The toothed belt at the front of a demonstration robot runs over idlers at finger height. A guard should cover the fixed idlers and the sloping spans, yet let users watch the belt. Positions are width from the middle and height above the floor, in mm; depth is from the plate behind.

- Supports: spigots 6.2 across and 3.1 long at (±14.5, 114), and an M3 threaded post at (-34, 119), all with shoulders at depth 18.
- Fixed idlers to cover: (±14.5, 114) and (±50, 103).
- The belt's lower span passes over rollers 12 across at (±31, 93 to 97), which may stay open.
- Pulleys turn about (±105, 52). A screw head on each sweeps a radius of 12.9 at depths 16.5 to 23.5. Their flanges are 26 across; their hubs, 14 across, end at depth 25.
- The motor's pulley, also 26 across, turns about (0, 148) and ends at depth 16. It drives the belt with up to 4.5 N m at a pitch radius of 11.5.
- Load: a hand's touch.
- One a year, indoors.

Users must see the belt, and the load is light, so clear acrylic sheet is enough. Its pieces are cut flat by laser, without tooling. The spigots' length suits 3 mm sheet, which leaves 0.1 mm so that the screws don't squeeze it. Sheet sold as 3 mm can vary by more than that, so the piece must be measured and be thinner than 3.1 mm.

The outline follows the belt: a crown over the fixed idlers, two sloping legs down to height 37 and out to ±120, and a tongue 30 mm wide, up to height 163, over the motor's pulley. Legs that stop at height 66 would clear the pulleys' screw heads, which pass through the guard's own depth. But they would leave the pulleys, and up to 34 mm of the belt beside them, uncovered. Without the tongue, so would be the motor's pulley and about 16 mm of the belt on each side below it. A finger could then be drawn in where the belt runs onto a pulley, with up to 4.5 N m / 11.5 mm = 390 N.

The screws with heads must therefore go: the pulleys' designer is asked for M4 x 4 set screws, which lie flush in the hubs. With the old screws the guard doesn't go on. Its 18 mm holes leave 2 mm all round the hubs, of which the play at the posts can use up 0.3 mm. The designer of the plate behind is asked for an M3 post 18 mm long at each of (±84.1, 72.9), where the plate has spare threads; they hold the legs.

A finger could also reach down through the 18 mm gap behind the crown, to where the belt runs onto the idlers at (±14.5, 114). Two strips of the same sheet, 16 mm deep, therefore stand on edge on the guard's back, along the crown's upper edge from ±13 to ±70. They end 2 mm short of the plate behind, and the belt passes between them. Each strip is bent hot round the crown's corner and cemented on. Guard and strips are annealed before that, because cement can craze laser-cut edges.

The rollers at (±31, 93 to 97) may stay open, and do. The belt's back runs onto them too, so a finger from below can still be drawn in there. Whether that may stay is the lead engineer's choice.

Holes of 6.8 mm give the spigots 0.3 mm all round, and 3.4 mm holes take the three posts' screws. The crown's corners, the inner corners and those at the tongue's root have 15 mm radii, which spare the acrylic sharp notches.

The model, in FreeCAD, shows the guard and its strips as one piece.

```python
"""Belt guard. x is the width from the middle, y the height above the floor; z = 0 is its rear face, at depth 18, and the strips stand behind it."""

import math

import FreeCAD as App
import Part
from FreeCAD import Vector

GUARD_T = 3
GUARD_TOP = 131
GUARD_UNDER = 98
GUARD_BOTTOM, GUARD_SIDE = 37, 120
GUARD_CROWN_X, GUARD_INNER_X, GUARD_CORNER, GUARD_R = 47, 32, 4, 15
GUARD_TONGUE_X, GUARD_TONGUE_TOP = 15, 163  # covers the motor's pulley
STRIP_X, STRIP_DEPTH = (13, 70), 16  # keep fingers out of the gap behind the crown
GUARD_POST, LEG_POST = (-34, 119), (84.1, 72.9)
CROWN_IDLER = (14.5, 114)
SPIGOT_HOLE_D = 6.8
PULLEY_AXIS, HUB_HOLE_D = (105, 52), 18  # the hubs' set screws must lie flush
CLEAR = {3: 3.4, 4: 4.5, 5: 5.5}  # ISO 273, medium


def both(points):
    """The points and their images across x = 0."""
    return [(side * x, y) for x, y in points for side in (-1, 1)]


def symmetric(half):
    """A closed outline from its half on the +x side."""
    return [*half, *[(-x, y) for x, y in reversed(half)]]


def rounded_face(points, radii):
    """The face inside a closed outline, with the corners in radii rounded."""
    vectors = [Vector(x, y, 0) for x, y in points]
    ends, arcs = [], []
    for i, p in enumerate(vectors):
        r = radii.get(points[i])
        if r is None:
            ends.append((p, p))
            arcs.append(None)
            continue
        before = (vectors[i - 1] - p).normalize()
        after = (vectors[(i + 1) % len(vectors)] - p).normalize()
        half_angle = before.getAngle(after) / 2
        start = p + before * (r / math.tan(half_angle))
        end = p + after * (r / math.tan(half_angle))
        middle = p + (before + after).normalize() * (r / math.sin(half_angle) - r)
        ends.append((start, end))
        arcs.append(Part.Arc(start, middle, end).toShape())
    edges = []
    for i, arc in enumerate(arcs):
        edges.append(Part.LineSegment(ends[i - 1][1], ends[i][0]).toShape())
        if arc is not None:
            edges.append(arc)
    return Part.Face(Part.Wire(edges))


crown, inner, root = (GUARD_CROWN_X, GUARD_TOP), (GUARD_INNER_X, GUARD_UNDER), (GUARD_TONGUE_X, GUARD_TOP)
leg = [(GUARD_INNER_X + GUARD_UNDER - GUARD_BOTTOM, GUARD_BOTTOM), (GUARD_SIDE - GUARD_CORNER, GUARD_BOTTOM),
       (GUARD_SIDE, GUARD_BOTTOM + GUARD_CORNER), (GUARD_SIDE, GUARD_CROWN_X + GUARD_TOP - GUARD_SIDE)]
tongue = [(GUARD_TONGUE_X, GUARD_TONGUE_TOP - GUARD_CORNER), (GUARD_TONGUE_X - GUARD_CORNER, GUARD_TONGUE_TOP)]

# The strips' lower ends, and the inside of their bends
slant = GUARD_T / 2 ** 0.5
strip_end = (STRIP_X[1], GUARD_CROWN_X + GUARD_TOP - STRIP_X[1])
bend = (GUARD_CROWN_X + GUARD_T - 2 * slant, GUARD_TOP - GUARD_T)

outline = rounded_face(symmetric([inner, *leg, crown, root, *tongue]),
                       dict.fromkeys(both([crown, inner, root]), GUARD_R))
guard = outline.extrude(Vector(0, 0, GUARD_T))

holes = [(p, SPIGOT_HOLE_D) for p in both([CROWN_IDLER])]
holes += [(p, HUB_HOLE_D) for p in both([PULLEY_AXIS])]
holes += [(p, CLEAR[3]) for p in [GUARD_POST, *both([LEG_POST])]]
for (x, y), d in holes:
    guard = guard.cut(Part.makeCylinder(d / 2, GUARD_T + 2, Vector(x, y, -1)))

# of the same sheet, bent hot and cemented on
strips = rounded_face(symmetric([bend, (strip_end[0] - slant, strip_end[1] - slant), strip_end, crown]),
                      {**dict.fromkeys(both([crown]), GUARD_R),
                       **dict.fromkeys(both([bend]), GUARD_R - GUARD_T)})
strips = strips.extrude(Vector(0, 0, -STRIP_DEPTH))
strips = strips.cut(Part.makeBox(2 * STRIP_X[0], 2 * GUARD_TONGUE_TOP, STRIP_DEPTH + 2,
                                 Vector(-STRIP_X[0], -GUARD_TONGUE_TOP, -STRIP_DEPTH - 1)))  # the belt passes here

result = guard.fuse(strips).removeSplitter()
Part.show(result)
```
